Two flat battery packs lie stacked on the floor plate of a mobile robot. They must stay put while it drives, and come out quickly for a change. End stops already hold them lengthwise.

- The stack is 140 mm wide and 76 mm high and weighs 3 kg.
- Two rubber pads, 30 mm along the packs, 25 mm across and 6 mm thick, are stuck under the strap. Their middles lie 54.5 mm either side of the stack's middle.
- Pressed to 4.2 mm, both pads together push down with about 100 N.
- The floor has M4 threads 99.5 mm either side of the middle.
- The driver comes from straight above.
- Electrical tabs on one side start 25 mm along from the strap's middle.
- The robot is used indoors. Five straps a year.

The strap only has to hold down 100 N and leave two screws in reach. A hat shape in sheet does that with four bends, so it is laser-cut from 2 mm 5052, which bends without cracking at an inside radius of 2 mm.

Its width of 30 mm matches the pads and leaves 10 mm to the tabs. The legs stand 0.5 mm off the packs on each side, so they also stop the stack from sliding sideways. The inside height is 80.2 mm: 76 for the packs and 4.2 for the pressed pads. Screwing the ears flat to the floor therefore sets the force without any measuring.

Each leg pulls up with 50 N, 28 mm from its screw. On a section of 30 x 2 mm that gives 1,400 / 20 = 70 MPa at the bend, well below the sheet's yield. The holes are 5.5 mm for M4 screws, so the bends needn't be exact.

The model, in CadQuery:

```python
"""Battery strap. Squeezes two pads of cellular rubber onto the battery's shoulders, with about 100 N."""

import cadquery as cq

BATTERY = (181, 140, 38)
BATTERIES = 2
STRAP_W = 30
STRAP_T = 2
STRAP_EAR = 36
BATTERY_PLAY = 0.5
BATTERY_PAD = (STRAP_W, 25, 6)
PAD_SQUEEZE = 1.8
CLEAR = {2: 2.4, 2.5: 2.9, 3: 3.4, 4: 4.5, 5: 5.5, 6: 6.6, 8: 9}

STRAP_Y, STRAP_H = BATTERY[1] / 2 + BATTERY_PLAY, BATTERIES * BATTERY[2] + BATTERY_PAD[2] - PAD_SQUEEZE
STRAP_SCREWS = [(0, k * (STRAP_Y + STRAP_EAR - 7)) for k in (-1, 1)]

y, t = STRAP_Y + STRAP_T / 2, STRAP_T
half = [
    (STRAP_Y, STRAP_H),
    (STRAP_Y, 0),
    (y + STRAP_EAR, 0),
    (y + STRAP_EAR, t),
    (STRAP_Y + t, t),
    (STRAP_Y + t, STRAP_H + t),
]
strap = (
    cq.Workplane("YZ")
    .polyline(half + [(-u, v) for u, v in half[::-1]])
    .close()
    .extrude(STRAP_W / 2, both=True)
)

# Inside and outside of the four bends
strap = strap.edges("|X exc (<Z or >Z or <Y or >Y)").fillet(t)
strap = strap.edges("(|X and (<Z or >Z)) exc (<Y or >Y)").fillet(2 * t)

screws = cq.Workplane("XY").pushPoints(STRAP_SCREWS).circle(CLEAR[5] / 2).extrude(t)
result = strap.cut(screws)
```
